- Closes the top of a two-shell handheld case and carries a flexible probe on its end.
- Datum: the shells' outer end face, on the case's centre line; heights run toward the probe.
- Shells: end face about 60 × 29 mm, wall 2 mm thick. Both faces of this wall lean 0.75° away from the probe, from the parting to front and back. Slots at X ±13.7 and ±24.4, each 2.6 mm wide at the parting and 2.4 mm at its ends, run 7 mm to front and back of the parting. The shells close on this part from front and back.
- Probe root: brass, with a 14 mm flange whose underside is at height 20.5. Below it are a 10 mm knurled shank 8 mm long, then a washer 16 mm across and an M8 thin nut 13 mm across flats. Wires leave through its bore.
- Load: 100 N in any sideways direction at height 52.5, which is 5.25 N m at the datum.
- 50,000 a year.

The probe can be wrenched any way, so the cap must hold both shells without prying them apart. Four ribs, 2 mm thick, pass through the slots and hook under the end wall at front and back. Each hook is 4.5 mm deep. The throats are 0.04 mm tighter than the wall, so the shells nip them on closing.

Front to back is the weak way: 5,250 / (4 × 2 × 14² / 6) gives 20 MPa in the necks. ABS yields at about twice that.

The same ribs run up inside the cap. With two cross ribs of 1.2 mm they stiffen the boss for the probe's root. The boss is 8 mm long, like the shank, so the nut tightens on brass and the plastic does not creep under it. Its bore is 0.08 mm tight on the knurl, which is melted in.

It is injection moulded along the probe's axis, with two slides for the throats. The outside tapers from the case to the flange.

The model, in CadQuery:

```python
"""Shoulder cap. Y runs toward the probe, with the brief's datum at Y = SEAM; Z runs to the front."""

import math
import cadquery as cq

WALL = 2
DRAFT = 1.5
SEAM = 129.5
TOP = 150
RIB = 1.2
CAP_BASE = [(SEAM, 30.5, 14.7, 5.3), (133, 30, 14.3, 5.8), (136, 27.6, 13.4, 6.2), (139.5, 22.8, 11, 6), (143, 17, 6.5, 3.5)]
CAP_NECK = [(133, 24.5, 13.4, 12), (142.5, 18, 12, 10), (148.5, 13.2, 10.5, 8), (TOP, 11.2, 9.6, 7)]
CAP_ROOM = [(SEAM - 0.5, 28.6, 12.8, 8), (133, 27.6, 12.3, 8), (136.5, 23, 11.3, 9), (141, 16.5, 10.2, 9), (TOP - 2, 11.2, 8.7, 7)]
NUT_SEAT = TOP - 8
HOOKS = [(s * x, reach) for x, reach in ((13.7, 11), (24.4, 9.5)) for s in (-1, 1)]
HOOK, HOOK_Y, HOOK_NECK, HOOK_NIP = 2, SEAM - WALL - 4.5, 7, 0.04
FERRULE = 10
FLANGE, SHANK = (14, 2.5), TOP - NUT_SEAT  # both knurled; the shank is as long as the cap's boss, so the nut tightens on brass
KNURL_FIT = 0.08
LEAN = math.tan(math.radians(DRAFT))


def station(y, x=0):
    return cq.Workplane("XZ", origin=(x, y, 0))


def both(half):
    return half + [(-x, y) for x, y in reversed(half)]


def outline(points, r):
    """A polygon with rounded corners."""
    sketch = cq.Sketch().polygon([*points, points[0]]).vertices().fillet(r).reset()
    return sketch.faces().val().outerWire()


def cap_loft(rows, bevelled=False):
    sections = []
    for y, w, h, c in rows:
        if bevelled:
            section = outline(both([(w - c, -h), (w, c - h), (w, h - c), (w - c, h)]), 4)
        else:
            section = outline(both([(w, -h), (w, h)]), c)
        sections.append(section.moved(station(y).plane.location))
    return cq.Workplane(obj=cq.Solid.makeLoft(sections))


def cap_rib(x, y0, y1, width, depth):
    """A drafted rib, width by depth at y0 and wider toward y1."""
    flare = 2 * (y1 - y0) * math.tan(math.radians(0.5))
    return station(y1, x).rect(width + flare, depth + flare).extrude(y1 - y0, taper=0.5)


def hook_throat(x, reach):
    """The room between a hook and its shoulder, which nip the shell's end wall; its mouth is eased."""
    shoulder, hook = SEAM - HOOK_NECK * LEAN / 2, lambda z: (SEAM - WALL + HOOK_NIP - z * LEAN / 2, z)
    return (
        cq.Workplane("YZ", origin=(x, 0, 0))
        .polyline([
            (shoulder, HOOK_NECK),
            (shoulder, reach - 0.6),
            (SEAM, reach + 0.1),
            (SEAM - WALL - 0.5, reach + 0.1),
            hook(reach - 0.6),
            hook(HOOK_NECK),
        ])
        .close()
        .extrude(HOOK, both=True)
    )


def make_shoulder_cap():
    # the ribbed boss of the probe, and the ribs of the hooks
    inside = station(TOP).circle(FLANGE[0] / 2).extrude(TOP - NUT_SEAT, taper=1)
    for size in ((RIB, 30), (30, RIB)):
        inside = inside.union(cap_rib(0, NUT_SEAT + 0.3, TOP, *size))
    for x, _ in HOOKS:
        inside = inside.union(cap_rib(x, HOOK_Y, TOP, HOOK, 30))

    cap = cap_loft(CAP_BASE, True).union(cap_loft(CAP_NECK))
    cap = cap.cut(cap_loft(CAP_ROOM).cut(inside))
    for x, reach in HOOKS:
        throat = hook_throat(x, reach)
        cap = cap.union(cap_rib(x, HOOK_Y, SEAM, HOOK, 2 * reach))
        cap = cap.cut(throat).cut(throat.mirror("XY"))

    # seat of the root's knurl, drafted both ways
    seat = station(TOP - SHANK / 2).circle((FERRULE - KNURL_FIT) / 2).extrude(SHANK / 2, both=True, taper=-0.5)
    return cap.cut(seat)


result = make_shoulder_cap()
```
